Each driven wheel of our hospital robot hangs in a carrier that slides up and down on two upright posts, 90 mm apart. Please design the post; we need 800 a year.

Heights are from the top of the chassis plate. The post stands there and reaches the underside of a deck plate at 168 mm, tying the two together. Both plates are 4 mm thick, with a 6.6 mm hole on the post's axis. The carrier runs on 12 mm ball bushings. On top of it lies a washer, 13 mm bore and 24 mm outside, whose upper face is at 76.5 mm in mid travel. The wheel moves 10 mm each way; a rubber then gives 3 mm more, after which the post must stop the washer dead. A coil spring of 16 mm inside diameter stands on the washer and reaches to the deck.

The post is lowered through the fitted carrier from above. The worst bending moment on one post is 20 N·m.

Balls run directly on this post, so its surface must be hard and true. I turn it from 100Cr6 bearing steel, induction harden the track and grind it to 12 h6, which is 11.989 to 12.000 mm. The model draws the track at 11.98 mm, which would be too loose for the bushings, so the h6 size must stand on the drawing.

The hard stop is a shoulder at 89.5 mm: the washer's 76.5, plus 10 of travel and 3 of rubber. Above it the post is 15 mm thick. That overlaps the washer's 13 mm bore by 1 mm all round, and leaves 0.5 mm inside the spring, which it also keeps upright. Nothing below the shoulder is thicker than the track, and the foot has a 0.5 mm chamfer, so the post drops through the bushings from above.

At 12 mm diameter, with the M6 thread inside, 20 N·m gives 20,000 / 159 = 126 MPa, which is low for this steel.

The post is 168 mm long, the full distance between the plates. Each end is tapped M6, 15 mm deep, so one screw through each plate clamps it and makes it a tie between them.

The model, in FreeCAD:

```python
"""Spring post."""

import FreeCAD as App
import Part
from FreeCAD import Vector

SLOT_Z = 246
CHASSIS_Z = 70
CHASSIS_T = 4
CARRIER_Z = 88
CARRIER_H = 60
SPRING_TRAVEL = 10
POST_D = 12
POST_TOP_D = 15
POST_THREAD = 15
SPRING_SEAT_T = 2.5
BUMP_GIVE = 3
SENSOR_T = 4
CHASSIS_TOP = CHASSIS_Z + CHASSIS_T
SENSOR_Z = SLOT_Z - SENSOR_T
SPRING_Z = CARRIER_Z + CARRIER_H + SPRING_SEAT_T
PITCH = {3: 0.5, 4: 0.7, 5: 0.8, 6: 1, 8: 1.25}


def tapped(size, depth, start, direction):
    thread = Part.makeCylinder(size / 2, depth, start, direction)
    drill = Part.makeCylinder(round((size - PITCH[size]) * 20) / 40, depth + 3 * PITCH[size], start, direction)
    return thread.fuse(drill)


def make_spring_post():
    """From the lower end; the shoulder stops the carrier when the bump rubber has given."""
    length, step, r = SENSOR_Z - CHASSIS_TOP, SPRING_Z + SPRING_TRAVEL + BUMP_GIVE - CHASSIS_TOP, POST_D / 2 - 0.01
    tip = Part.makeCone(r - 0.5, r, 0.5)
    shank = Part.makeCylinder(r, step - 0.5, Vector(0, 0, 0.5))
    top = Part.makeCylinder(POST_TOP_D / 2, length - step, Vector(0, 0, step))
    post = tip.multiFuse([shank, top]).removeSplitter()
    post = post.cut(tapped(6, POST_THREAD, Vector(0, 0, 0), Vector(0, 0, 1)))
    return post.cut(tapped(6, POST_THREAD, Vector(0, 0, length), Vector(0, 0, -1)))


result = make_spring_post()
Part.show(result)
```
